Wheels, legs and pawls of a wooden toy turn on plain steel shafts, 2 mm in diameter, through holes of 2.2 mm. Something must keep them from wandering along the shaft. Children push it on by hand, set it where they like, and pull it off again to take the toy apart. At the tightest place only 5.2 mm of shaft is left beyond the wood. A toy needs twenty, or a million a year, so one shape should do for every place and go on from either end.

With no groove or thread on the shaft, the piece has to hold by grip alone, anywhere along it. A soft ring does that: TPE with a 1.8 mm bore, stretched 11% over the 2 mm shaft. A million a year pays for an injection mould with many impressions.

It is 4 mm long. In the 5.2 mm space that leaves room for 0.2 mm of play against the wood and 1 mm of shaft beyond. At 5 mm across it covers the 2.2 mm hole well and gives fingers something to hold.

Both ends have a 0.5 mm lead-in, so either end finds the shaft. The outside tapers 1 degree each way from the waist, where the mould parts, so both halves release and the two ends stay alike. The outer edges are rounded 0.3 mm.

The model, in CadQuery:

```python
"""Sleeve. Alike at both ends, so that it goes on either way round; the mould parts at its waist."""

import math
import cadquery as cq

SLEEVE_D, SLEEVE_LENGTH, SLEEVE_EDGE, SLEEVE_LEAD_IN = 5, 4, 0.3, 0.5
SLEEVE_BORE = 1.8  # under the shaft by twice what the mould scatters
SLEEVE_DRAFT = 1

half, bore, waist = SLEEVE_LENGTH / 2, SLEEVE_BORE / 2, SLEEVE_D / 2
end = waist - half * math.tan(math.radians(SLEEVE_DRAFT))
sleeve = (
    cq.Workplane("XZ")
    .polyline([(bore, -half), (end, -half), (waist, 0), (end, half), (bore, half)])
    .close()
    .revolve(360, (0, 0, 0), (0, 1, 0))
    .faces("|Z")
    .edges(cq.selectors.RadiusNthSelector(-1))
    .fillet(SLEEVE_EDGE)
    .faces("|Z")
    .edges(cq.selectors.RadiusNthSelector(0))
    .chamfer(SLEEVE_LEAD_IN)
)

result = sleeve
```
